This is the pressure housing of a small air cylinder, 10,000 a year. Depths run from its front face.

- Collar: 17.92 mm flange from 2.5 to 4.0 mm; 15.92 mm spigot to 7.4 mm, with an O-ring at 5.2 to 6.6 mm; 14.6 mm neck to 9.0 mm.
- Retaining ring JIS B 2804, 18 x 1, holds the collar; its front lies at 1.5 mm.
- Piston, 15.9 mm, with a 16 mm sliding seal. Retracted, its 11 mm rear boss rests at 40.2 mm, with a flush 7.5 mm rivet head inside it. The seal ends at 37.8 mm and the rear land at 39.4 mm.
- Two M5 ports on one side, for 4 mm studs, one to each side of the piston.
- Four M3 socket screws on a 20 mm square, from either end, heads sunk.
- Proof pressure 1.5 MPa; end blows of 0.038 J.
- Within 35 mm square and 50 mm long; at most 65 g.

One constant section with features at its ends suits an extrusion, here 6063-T6. It is sawn, drilled and tapped, bored and burnished, then hard anodised against seal wear. The bore is cut to 16.04 mm, because the coat closes it by about 0.025 mm.

A port takes 6 mm: 4 mm of thread, 0.8 mm of tap lead and room ahead. With a 0.48 mm floor over the bore, that sets the 29 mm width. The hole is finished with a flat-bottomed cutter: the 1.3 mm point of an ordinary 4.2 mm drill would pierce the floor, at the rear port right under the retracted seal. The port land stays at full height for the 6 mm that a port takes. The other flanks are recessed by 2.5 mm; a plain square would weigh about 69 g.

The bore is blind, so the rear needs no cap or gasket. Its 3.3 mm wall has an 8 mm relief that clears the rivet head. A 30° ramp leads the seals in.

The front passage opens at the collar's neck, at 8 mm. The rear one, at 39.4 mm, starts 1 mm behind the retracted seal.

The part in CadQuery (millimetres):

```python
"""Body. Its front face lies at Z = 0, and depths run toward -Z; the ports face +Y."""

from math import radians, sqrt, tan
import cadquery as cq

BORE_D = 16
STROKE = 25
STROKE_MARGIN = 0.2  # keeps the stroke within its tolerance of +1/0
RAMP_ANGLE = 30  # the seals' lead-in in the bore
ANODISE_ROOM = 0.04  # bore and seat are cut so much larger, and end within H9
BODY_W = 29
BODY_L = 43.5
ACROSS_CORNERS = 38
RECESS_W = 16  # at the mouth; its sides slope at 45 degrees
RECESS_DEPTH = 2.5
LAND_W = 10
CHANNEL_DEPTH = 1.5
LAND_ANGLE = 15
PROFILE_R = 0.5
LOBE_R = 1
HOLE_PITCH = 20
HOLE_D = 3.5
CBORE_D = 6.5
CBORE_DEPTH = 3.5
CBORE_BREAK = 0.1
HOLE_CHAMFER = 0.4
SEAT_D = 18
RING_GROOVE_D = 19
RING_GROOVE_W = 1.15
RING_LIP = 1.5
RING_T = 1
MOUTH_CHAMFER = 0.3
COLLAR_L = 6.5
FLANGE_L = 1.5
COLLAR_END_PLAY = 0.15  # lets the ring spring in; air holds the collar against it
PISTON_L = 6
BORE_RAMP_L = 0.8
FLOOR_RELIEF_D = 8  # clears the staked head
FLOOR_RELIEF_DEPTH = 0.4
PORT_D = 5
PORT_PITCH = 0.8
PORT_CSK_D = 5.4
FRONT_PORT_AT = 8
REAR_PORT_AT = 5.5  # from the rear face
PORT_FULL_L = 4  # full thread for a fitting's stud of up to 4 mm
PORT_RUNOUT = 0.8  # the tap's lead
PORT_DEPTH = 6
PASSAGE_D = 1.2
PASSAGE_OFFSET = 1.4  # the rear one opens behind the piston
HALF_W = BODY_W / 2
LOBE_CHAMFER = BODY_W - ACROSS_CORNERS / sqrt(2)
RAMP = tan(radians(RAMP_ANGLE))
COLLAR_AT = RING_LIP + RING_T
SEAT_DEPTH = COLLAR_AT + FLANGE_L + COLLAR_END_PLAY
TRAVEL = STROKE + STROKE_MARGIN
PISTON_AT = COLLAR_AT + COLLAR_L + TRAVEL
BORE_DEPTH = PISTON_AT + PISTON_L
BORE_CUT_D = BORE_D + ANODISE_ROOM
SEAT_CUT_D = SEAT_D + ANODISE_ROOM
PORT_THREAD_L = PORT_FULL_L + PORT_RUNOUT
PORT_CORE_D = PORT_D - PORT_PITCH
PORTS_AT = (FRONT_PORT_AT, BODY_L - REAR_PORT_AT)
PASSAGES_AT = (PORTS_AT[0], PORTS_AT[1] + PASSAGE_OFFSET)


def rims(part, diameter, *heights):
    """The round edges of that diameter at those heights."""
    return part.edges("%CIRCLE").filter(
        lambda e: abs(2 * e.radius() - diameter) < 1e-3 and any(abs(e.Center().z - z) < 1e-3 for z in heights))


def chamfered_square():
    return (
        cq.Workplane("XY")
        .rect(BODY_W, BODY_W)
        .extrude(-BODY_L)
        .edges("|Z").chamfer(LOBE_CHAMFER)
        .edges("|Z").fillet(LOBE_R)
    )


def body_profile():
    """The extrusion: four lobes, three recessed flanks, and the port land between two channels."""
    profile = chamfered_square()
    recess = (
        cq.Workplane("XY")
        .polyline([(-RECESS_W / 2, -HALF_W), (RECESS_W / 2, -HALF_W),
                   (RECESS_W / 2 - RECESS_DEPTH, RECESS_DEPTH - HALF_W),
                   (RECESS_DEPTH - RECESS_W / 2, RECESS_DEPTH - HALF_W)])
        .close()
        .extrude(-BODY_L)
    )
    for angle in (-90, 0, 90):
        profile = profile.cut(recess.rotate((0, 0, 0), (0, 0, 1), angle))
    channel = (
        cq.Workplane("XY")
        .polyline([(LAND_W / 2, HALF_W),
                   (LAND_W / 2 + CHANNEL_DEPTH * tan(radians(LAND_ANGLE)), HALF_W - CHANNEL_DEPTH),
                   (RECESS_W / 2 - CHANNEL_DEPTH, HALF_W - CHANNEL_DEPTH),
                   (RECESS_W / 2, HALF_W)])
        .close()
        .extrude(-BODY_L)
    )
    profile = profile.cut(channel).cut(channel.mirror("YZ"))
    return (
        profile.edges("|Z")
        .filter(lambda e: min(abs(e.Center().x), abs(e.Center().y)) < HOLE_PITCH / 2)
        .fillet(PROFILE_R)
    )


body = body_profile()

# Blind bore with the collar's seat and the seals' lead-in
bore = (
    cq.Workplane("XZ")
    .polyline([(0, 0), (0, -BORE_DEPTH), (BORE_CUT_D / 2, -BORE_DEPTH),
               (BORE_CUT_D / 2, -SEAT_DEPTH - BORE_RAMP_L), (BORE_CUT_D / 2 + BORE_RAMP_L * RAMP, -SEAT_DEPTH),
               (SEAT_CUT_D / 2, -SEAT_DEPTH), (SEAT_CUT_D / 2, -MOUTH_CHAMFER), (SEAT_CUT_D / 2 + MOUTH_CHAMFER, 0)])
    .close()
    .revolve(360, (0, 0, 0), (0, 1, 0))
)
floor_relief = (
    cq.Workplane("XY", origin=(0, 0, -BORE_DEPTH))
    .circle(FLOOR_RELIEF_D / 2)
    .extrude(-FLOOR_RELIEF_DEPTH)
)
ring_groove = (
    cq.Workplane("XY", origin=(0, 0, -RING_LIP))
    .circle(RING_GROOVE_D / 2)
    .extrude(-RING_GROOVE_W)
)
body = body.cut(bore).cut(floor_relief).cut(ring_groove)

# Mounting holes, counterbored at both ends
front = cq.Workplane("XY")
rear = cq.Workplane(cq.Plane(origin=(0, 0, -BODY_L), xDir=(1, 0, 0), normal=(0, 0, -1)))
for end in (front, rear):
    body = (
        body.copyWorkplane(end)
        .rarray(HOLE_PITCH, HOLE_PITCH, 2, 2)
        .cboreHole(HOLE_D, CBORE_D, CBORE_DEPTH)
    )
body = rims(body, CBORE_D, 0, -BODY_L).chamfer(CBORE_BREAK)
body = rims(body, HOLE_D, -CBORE_DEPTH, CBORE_DEPTH - BODY_L).chamfer(HOLE_CHAMFER)

# Ports and their passages
land = cq.Workplane(cq.Plane(origin=(0, HALF_W, 0), xDir=(0, 0, -1), normal=(0, 1, 0)))
body = (
    body.copyWorkplane(land)
    .pushPoints([(at, 0) for at in PORTS_AT])
    .cskHole(PORT_D, PORT_CSK_D, 90, PORT_THREAD_L)
    .pushPoints([(at, 0) for at in PORTS_AT])
    .hole(PORT_CORE_D, PORT_DEPTH)
    .pushPoints([(at, 0) for at in PASSAGES_AT])
    .hole(PASSAGE_D, HALF_W)
)

result = body
```
